- Permanent hinge pin between two upright steel sheets of a folding food deck.
- Both sheets are 2.5 thick, with 1 mm between them.
- The first holds a polymer bush: bore 5.03, 3.5 long. Its 0.5 flange lies in the gap, and its other end stands 0.5 out of the sheet.
- The second has a plain 4 mm hole. At some of the hinges a third sheet moves past, 1 mm behind it, and the side room comes off that gap too.
- The sheets need 0.5 of side room each way, because their bent widths vary.
- Turns up to 103° and back for every roll, 200 times a day, without grease, in starch and washing water.
- Worst load: 188 N across the pin.
- 2,000 a year.

The joint must be tight in one sheet and free in the other, so the pin is stepped. It is turned from stainless 304 bar.

A 4.97 mm journal runs in the bush, and a 3.97 mm spigot goes through the second sheet and is staked behind it. The step between them bears on that sheet. The journal is 4.5 long from head to step, so however hard the tail is staked, the 0.5 mm of room on each side of the bush stays.

The bush carries 188 / (5 x 3.5) = 11 MPa. The pin is weakest where the spigot enters its sheet, at most 2.75 mm from the middle of the bush: 188 x 2.75 / 6.1 = 85 MPa.

The head is 8 mm across and 1.2 high, with a rounded edge. It runs against the bush's end and never touches the steel sheet.

CAD program (OpenSCAD, mm):

```openscad
// Hinge rivet, drawn as staked. It is turned with a straight spigot, which stands out about 0.75 behind its sheet before staking.

$fn = 96;

THIN = 2.5;  // both sheets
LAYER_GAP = 1;
SIDE_ROOM = 0.5;  // each way at every hinge, for the scatter of the bent widths
JOURNAL_D = 5;
SPIGOT_HOLE = 4;
HINGE_BUSH_L = 3.5;
HINGE_FLANGE_T = 0.5;
PLAY = 0.03;  // off every journal, and as much again in its bush
RIVET_HEAD_D = 8;
RIVET_HEAD_H = 1.2;
RIVET_HEAD_R = 0.8;
RIVET_TAIL_D = 5.6;
RIVET_TAIL_H = 0.4;
HEAD_GAP = HINGE_BUSH_L - HINGE_FLANGE_T - THIN + SIDE_ROOM;  // the head runs on the bush's end, clear of the steel
RIVET_JOURNAL = HEAD_GAP + THIN + LAYER_GAP;
LEAD_IN = 0.3;
tail_d = RIVET_TAIL_D;
tail_h = RIVET_TAIL_H;

journal_r = (JOURNAL_D - PLAY) / 2;
spigot_r = (SPIGOT_HOLE - PLAY) / 2;
tail_z = RIVET_JOURNAL + THIN;

// half section, from the head up to the tail
rotate_extrude()
    polygon(concat(
        [[0, -RIVET_HEAD_H]],
        [for (a = [-90 : 3.75 : 0])
            [RIVET_HEAD_D / 2 - RIVET_HEAD_R + RIVET_HEAD_R * cos(a),
             -RIVET_HEAD_H + RIVET_HEAD_R + RIVET_HEAD_R * sin(a)]],
        [
            [RIVET_HEAD_D / 2, 0],
            [journal_r, 0],
            [journal_r, RIVET_JOURNAL],
            [spigot_r, RIVET_JOURNAL],
            [spigot_r, tail_z],
            [tail_d / 2, tail_z],
            [tail_d / 2, tail_z + tail_h - LEAD_IN],
            [tail_d / 2 - LEAD_IN, tail_z + tail_h],
            [0, tail_z + tail_h]
        ]
    ));
```
